One of two lift screws carries a single belt pulley where the other carries two. The empty place above that pulley has to be filled, so that the pulley sits at the right height and can be clamped.

The shaft end is 15 mm in diameter and steps up to 20, which is threaded M20 x 1 for a bearing nut right down to the step. The pulley's hub, 36 mm across, starts 28 mm below the step. A key 5 mm wide stands 2 mm proud of the shaft and runs from the pulley to within 3 mm of the step. An end screw under the pulley clamps everything up against the step with about 6 kN. No torque passes through this piece. 200 a year.

This is a sleeve in compression, 28 long with a 15 mm bore. Its tightest contact is the narrow ring of the shaft's step, about 90 mm² once the thread, which leaves 18.8 mm across, and the keyway are taken off: 6 kN gives 67 MPa. Aluminium bar takes that easily and turns quickly.

An outside of 24 covers the whole step and leaves 2.2 mm of wall over the middle of the keyway and 1.9 at its corners. The keyway is 5 wide and 2.3 deep, so it clears the top of the key. It runs right through, because a broach must pass from end to end; that also lets the sleeve slide on over the fitted key. Both ends are faced square to the bore, or the clamped pulley would wobble.

The model, in OpenSCAD:

```openscad
// Pulley spacer.

$fn = 96;

PULLEY_HUB = 8;
PULLEY_FACE = 17;
PULLEY_FLANGE = 1.5;
PULLEY_L = PULLEY_HUB + PULLEY_FACE + 2 * PULLEY_FLANGE;
SPACER_TUBE_D = 24;
SCREW_END = 15;
KEY_W = 5;
KEYWAY_OUT = 2.3;
eps = 0.01;

// A bore with its keyway on +x, up from z = 0.
module keyed(bore, width, out, length) {
    cylinder(d = bore, h = length);
    translate([0, -width / 2, 0])
        cube([bore / 2 + out, width, length]);
}

difference() {
    cylinder(d = SPACER_TUBE_D, h = PULLEY_L);
    translate([0, 0, -eps])
        keyed(SCREW_END, KEY_W, KEYWAY_OUT, PULLEY_L + 2 * eps);
}
```
